This part closes the top and both sides of a mower's petrol tank and holds the tank to the chassis floor. The tank's front and bottom are one folded sheet, 550 mm wide and 423 mm long, whose underside lies 7 mm above the floor; a plate closes the rear. The tank takes 30 litres and needs about 4 more for air. A hose crosses 171 mm above the floor, and other hoses run between the tank and the chassis walls, 644 mm apart. With x from the middle and y from the tank's front, the top has 46 mm openings at (170, 60), (-235, 38) and (235, 385), and takes a 50 mm filler tube at (-215, 300). M8 bolts rise through the floor at x ±292, y 35 and 388. The machine leans 45 degrees and jolts at 3 g. Sixty a year.

Top, sides and feet can be a single sheet, and that leaves no seam along the tank's two upper side edges, where fuel lies when the machine leans sideways. The longer upper edges, at front and rear, remain welded seams, and fuel lies against them when it climbs or descends. I cut it by laser from 2.5 mm S235, which welds tight easily, and fold it four times into a hat shape 423 mm long.

The top lies 161 mm above the floor, 10 mm under the crossing hose. Inside, the tank is 550 x 418 x 149 mm, or 34 litres, so 30 litres of fuel leave the air that was asked for.

The sides go down past the tank's bottom and turn outward into feet 27.5 mm wide, each with two 9 mm holes. The tank's bottom therefore hangs clear of the floor. The feet end 17 mm short of the chassis walls, and the hoses run above them.

The three 46 mm openings locate the spigots of threaded bosses. The filler's hole is 50.3 mm, so its tube passes through and is welded in.

CAD program (CadQuery, mm):

```python
"""Fuel saddle. x points to the machine's left, y to the rear, z up; the tank's front is at y = 420, the top of the chassis floor at z = 145."""

import cadquery as cq

SIDES = (1, -1)  # left, right
CLEAR = {3: 3.4, 5: 5.5, 6: 6.6, 8: 9, 10: 11, 12: 13.5, 14: 15.5, 16: 17.5}  # ISO 273 clearance holes
LASER_PLAY = 0.3  # a pin or tube in a laser-cut hole
TUB_T = 5
TUB_Z = 140
FLOOR = TUB_Z + TUB_T
SKIN_R = 3
TANK_T = 2.5
TANK_FOOT = 17
PIPE_WALL = 2
OIL_TANK, FUEL_TANK = (140, 352, 382, 280), (420, 843, 306, 275)  # from, to, top, half the width: 26 and 34 litres to the brim
FUEL_PORT = (170, 480)
FUEL_VENTS = [(-235, 458), (235, 805)]  # in opposite corners, so that one is over the fuel across a slope or along it; a float shuts the other
NECK = (-215, 720)
NECK_D = 50


def mirrored(half):
    """A symmetric outline from the points of its left half."""
    return [*half, *[(-p[0], *p[1:]) for p in reversed(half)]]


def pierce(body, z, d, *points, depth=10):
    """Upright holes through body, depth to each side of z."""
    return body.cut(cq.Workplane("XY", origin=(0, 0, z)).pushPoints(points).circle(d / 2).extrude(depth, both=True))


TANK_BOLTS = [(s * (half + TANK_FOOT), y) for y0, y1, _, half in (OIL_TANK, FUEL_TANK) for y in (y0 + 35, y1 - 35) for s in SIDES]


def make_tank_saddle(y0, y1, top, half, *ports):
    """Top, ends and feet of a tank; ports are (diameter, point)."""
    x, foot = half + TANK_T, FLOOR + TANK_T
    edge = half + TANK_FOOT + 13
    outside = mirrored([(edge, foot), (x, foot), (x, top)])
    inside = mirrored([(edge, FLOOR), (half, FLOOR), (half, top - TANK_T)])

    def hollow(e):
        """Whether an edge is on the inside of a bend."""
        return FLOOR + 1 < e.Center().z < top - 1

    p = (
        cq.Workplane("XZ", origin=(0, y0, 0))
        .polyline([*outside, *reversed(inside)])
        .close()
        .extrude(y0 - y1)
        .edges("|Y")
        .filter(lambda e: abs(e.Center().x) < x + 1 and hollow(e))
        .fillet(SKIN_R)
        .edges("|Y")
        .filter(lambda e: half - 1 < abs(e.Center().x) < x + 1 and not hollow(e))
        .fillet(SKIN_R + TANK_T)
    )
    p = pierce(p, FLOOR, CLEAR[8], *[q for q in TANK_BOLTS if y0 < q[1] < y1])
    for d, point in ports:
        p = pierce(p, top, d, point)
    return p


NECK_BORE = NECK_D - 2 * PIPE_WALL

result = make_tank_saddle(*FUEL_TANK, *[(NECK_BORE, q) for q in (FUEL_PORT, *FUEL_VENTS)], (NECK_D + LASER_PLAY, NECK))
```
